The roll axis of a robot's forearm is driven by a motor beside a hollow reducer. This is the gear on the reducer's input, and cables run through its middle.

Datum: the shoulder of the reducer's input hub. A 39 mm spigot stands 5 mm out of it, surrounded by six M3 threads on a 46 mm circle. The hub's bore of 35 mm must stay open. The mating pinion has 28 teeth, module 1.5, 20°, 10 mm wide, with its teeth flush with the shoulder; the centres are 51 mm. Its teeth are thinned by 0.085 mm, and the centres may be 0.08 mm off. The pair must not bind, with under 0.2 mm of backlash at the nominal centres.

The chamber is 66 mm in diameter and ends 16 mm from the shoulder. Peak torque is 5.5 N·m, both ways, at up to 3,500 rpm in grease. Yearly need: 600.

Centres of 51 mm with a 28-tooth pinion leave 40 teeth: 63 mm over the tips, 1.5 mm clear of the chamber all round.

The gear is a plain ring, 10 mm wide like its pinion. Its 39 mm bore fits the spigot and leaves the cable passage open. Six M3 screws hold it to the shoulder; their heads end 13 mm out, 3 mm short of the chamber's wall. The holes leave 1.8 mm of steel towards the bore and 3.4 mm towards the tooth roots.

Tooth force is only 5.5 ÷ 0.03 = 183 N. What matters is wear at speed, so the gear is 16MnCr5, turned, drilled, hobbed, case-hardened to 0.3 mm and superfinished. Bore and seating face are then ground true to the pitch line.

The flanks are not ground. Thinned by 0.085 mm, they give 0.17 mm of backlash with the pinion, which covers the centres' error and the quench.

CAD program (build123d, mm):

```python
"""J4 gear."""

import math
from dataclasses import dataclass
from build123d import *

PITCH = {3: 0.5, 4: 0.7, 5: 0.8, 6: 1.0, 8: 1.25, 10: 1.5, 12: 1.75, 16: 2.0}
CLEARANCE = {3: 3.4, 4: 4.5, 5: 5.5, 6: 6.6, 8: 9, 10: 11, 12: 13.5, 16: 18}
COUNTERBORE = {3: 6.5, 4: 8, 5: 10, 6: 11, 8: 14.5, 10: 17.5, 12: 20, 16: 34}
DRILL_POINT = 140
LEAD_IN = 0.5
REAMING = 0.2
REAMER_SHORT = 0.6


def polar(radius, angle):
    return radius * math.cos(math.radians(angle)), radius * math.sin(math.radians(angle))


def circle_of(count, diameter, start=0):
    return tuple(polar(diameter / 2, start + 360 * k / count) for k in range(count))


@dataclass
class Holes:
    """Drilled holes under a plane. thread: tapped depth; spot: a flat seat cut down to the plane from `above`."""
    plane: Plane
    points: tuple
    d: float
    depth: float
    thread: float = 0
    pitch: float = 0
    spot: float = 0
    above: float = 0
    reamed: bool = False
    broken: bool = False  # the jig's countersink breaks the edge of its mouth

    @property
    def drill(self):
        size = round(self.d - self.pitch - REAMING * self.reamed + 0.001, 1)
        return math.floor(2 * size) / 2 if size > 13 else size


@dataclass
class Bore:
    """A round seat under a plane. cored: the hole that is there before; fit: a register with a lead-in; back: it is entered from its far end;
    in_line: it is fine-bored from its far end, in one clamping with the seat opposite; ground: it is jig-ground with the other seats on its axis; position: the zone that its axis keeps to."""
    plane: Plane
    d: float
    depth: float
    cored: float = 0
    above: float = 0
    fit: bool = False
    back: bool = False
    in_line: bool = False
    ground: bool = False
    position: float = 0


@dataclass
class Flat:
    """A face cut down to a plane from `above`. With a corner radius it is a pocket between walls."""
    plane: Plane
    wide: float
    high: float
    above: float
    corner: float = 0


@dataclass
class Groove:
    """A face groove under a plane, whose outer wall backs the O-ring of this bore."""
    plane: Plane
    bore: float


@dataclass
class LeadIn:
    """The chamfer at the mouth of a register that is bored from the other side."""
    plane: Plane
    d: float


@dataclass(frozen=True)
class Key:
    """A parallel key to DIN 6885 A, and how deep shaft and hub are cut for it."""
    wide: int
    high: int
    long: int
    in_shaft: float
    in_hub: float


@dataclass
class Keyseat:
    """A closed keyseat under a plane, along its y."""
    plane: Plane
    key: Key


@dataclass(frozen=True)
class Bolts:
    """A pattern of cap screws. Its plane is the joint face and looks toward the heads, which bear `grip` above it."""
    points: tuple
    size: int
    length: int
    grip: float

    @property
    def thread(self):
        return math.ceil(self.length - self.grip + 1.5 * PITCH[self.size])

    def tapped(self, plane, through=0, **seat):
        pitch = PITCH[self.size]
        thread = through + 2.5 * pitch if through else self.thread
        return Holes(plane, self.points, self.size, thread + 2 * pitch, thread, pitch, **seat)

    def clear(self, plane, sunk=0, past=1):
        return Holes(plane.offset(self.grip), self.points, CLEARANCE[self.size], self.grip + past, spot=COUNTERBORE[self.size] if sunk else 0, above=sunk)

    def clear_from_joint(self, plane, past=1):
        return Holes(Plane(plane.origin, plane.x_dir, -plane.z_dir), tuple((x, -y) for x, y in self.points), CLEARANCE[self.size], self.grip + past)

    def seats(self, plane, sunk):
        return self.clear(plane, sunk, past=-self.grip)

    def places(self, joint):
        return [joint * Pos(x, y, self.grip) for x, y in self.points]


CORD, GROOVE_WIDE, GROOVE_DEEP = 2, 2.7, 1.5  # NBR O-rings, squeezed by a quarter
J1_MODULE = 2
J4_MODULE = 1.5
J4_GEAR_TEETH = 40
THINNING = {J1_MODULE: 0.11, J4_MODULE: 0.085}  # of each tooth: half the backlash
J4_GEAR_WIDE = 10
J4_GEAR_PILOT = 39
J4_GEAR_BOLTS = Bolts(circle_of(6, 46), 3, 16, J4_GEAR_WIDE)


def profile(points, plane=Plane.XY):
    """A sketch through corners (u, v) or (u, v, fillet radius)."""
    if sum(a[0] * b[1] - a[1] * b[0] for a, b in zip(points, [*points[1:], points[0]])) < 0:
        points = points[::-1]
    with BuildSketch(plane) as sketch:
        Polygon(*[p[:2] for p in points], align=None)
        for u, v, radius in (p for p in points if len(p) == 3):
            fillet(sketch.vertices().sort_by_distance((u, v, 0))[0], radius)
    return sketch.sketch


def turned(points, plane=Plane.XY, mode=Mode.ADD):
    """Revolves corners (radius, height) about a plane's normal."""
    revolve(profile(points, Plane(plane.origin, plane.x_dir, -plane.y_dir)), Axis(plane.origin, plane.z_dir), mode=mode)


def ring(outside, inside, low, high, plane=Plane.XY, mode=Mode.ADD):
    turned([(inside / 2, low), (outside / 2, low), (outside / 2, high), (inside / 2, high)], plane, mode)


def point_length(drill):
    return 0 if drill > 25 else drill / 2 / math.tan(math.radians(DRILL_POINT / 2))


def cutter(cut):
    """What one machined feature takes away, about its own origin."""
    with BuildPart() as tool:
        if isinstance(cut, Flat):
            with BuildSketch():
                RectangleRounded(cut.wide, cut.high, cut.corner) if cut.corner else Rectangle(cut.wide, cut.high)
            extrude(amount=cut.above + (0 if cut.corner else 1))
        elif isinstance(cut, Groove):
            ring(cut.bore + 2 * CORD, cut.bore + 2 * (CORD - GROOVE_WIDE), -GROOVE_DEEP, 0.1)
        elif isinstance(cut, LeadIn):
            turned([(0, -2 * LEAD_IN), (cut.d / 2 - LEAD_IN, -2 * LEAD_IN), (cut.d / 2 + 2 * LEAD_IN, LEAD_IN), (0, LEAD_IN)])
        elif isinstance(cut, Keyseat):
            with BuildSketch():
                SlotOverall(cut.key.long, cut.key.wide, rotation=90)
            extrude(amount=cut.key.in_shaft, both=True)
        elif isinstance(cut, Bore):
            r, top = cut.d / 2, cut.above + 0.1
            mouth = [(r, -LEAD_IN), (r + LEAD_IN + top, top)] if cut.fit and not cut.back else [(r, top)]
            turned([(0, -cut.depth), (r, -cut.depth), *mouth, (0, top)])
        else:
            if cut.depth:
                turned([(0, -cut.depth - point_length(cut.drill)), (cut.drill / 2, -cut.depth), (cut.drill / 2, 0), (0, 0)])
            if cut.thread:
                ring(cut.d, 0, -cut.thread, 0)
            if cut.reamed:
                ring(cut.d, 0, REAMER_SHORT - cut.depth, 0)
            if cut.spot:
                ring(cut.spot, 0, 0, cut.above + 1)
    return tool.part


def machine(*cuts):
    """Cuts faces, seats and holes into the part that is being built."""
    tools = []
    for cut in cuts:
        tool = cutter(cut).solid()
        tools += [tool.moved(cut.plane.location * Pos(x, y)) for x, y in getattr(cut, "points", ((0, 0),))]
    if tools:
        add(tools, mode=Mode.SUBTRACT)


C = LEAD_IN


def tip_r(module, teeth):
    return module * (teeth + 2) / 2


J4_GEAR = (((tip_r(J4_MODULE, J4_GEAR_TEETH), 0), (tip_r(J4_MODULE, J4_GEAR_TEETH), J4_GEAR_WIDE)), ((J4_GEAR_PILOT / 2 + C, 0), (J4_GEAR_PILOT / 2, C), (J4_GEAR_PILOT / 2, J4_GEAR_WIDE)))
J4_GEAR_CUTS = [J4_GEAR_BOLTS.clear(Plane.XY)]


def round_piece(outside, inside=None, cuts=()):
    """A turned piece from its outer and inner lines, both listed upward."""
    with BuildPart() as piece:
        turned([*outside, *reversed(inside or ((0, outside[0][1]), (0, outside[-1][1])))])
        machine(*cuts)
    return piece.part


def tooth_gaps(module, teeth, low, wide):
    """Cuts 20 degree involute teeth; one tooth stands on +x."""
    pitch = module * teeth / 2
    base, root, tip = pitch * math.cos(math.radians(20)), pitch - 1.25 * module, pitch + 1.1 * module

    def involute(r):
        angle = math.acos(min(base / r, 1))
        return math.tan(angle) - angle

    def flank(r, side):
        return polar(r, side * math.degrees((math.pi * module / 2 + THINNING[module]) / (2 * pitch) + involute(r) - involute(pitch)))

    start = max(base, root)
    with BuildSketch() as gap:
        with BuildLine():
            for side in (1, -1):
                ThreePointArc(flank(start, side), flank((start + tip) / 2, side), flank(tip, side))
                if start > root:
                    Line(flank(root, side), flank(start, side))
            Line(flank(root, 1), flank(root, -1))
            Line(flank(tip, 1), flank(tip, -1))
        make_face()
    with BuildSketch(Plane.XY.offset(low)) as gaps:
        with PolarLocations(0, teeth, 180 / teeth):
            add(gap.sketch)
    extrude(gaps.sketch, wide, dir=(0, 0, 1), mode=Mode.SUBTRACT)


with BuildPart() as gear:
    add(round_piece(*J4_GEAR, J4_GEAR_CUTS))
    tooth_gaps(J4_MODULE, J4_GEAR_TEETH, 0, J4_GEAR_WIDE)

result = gear.part
```
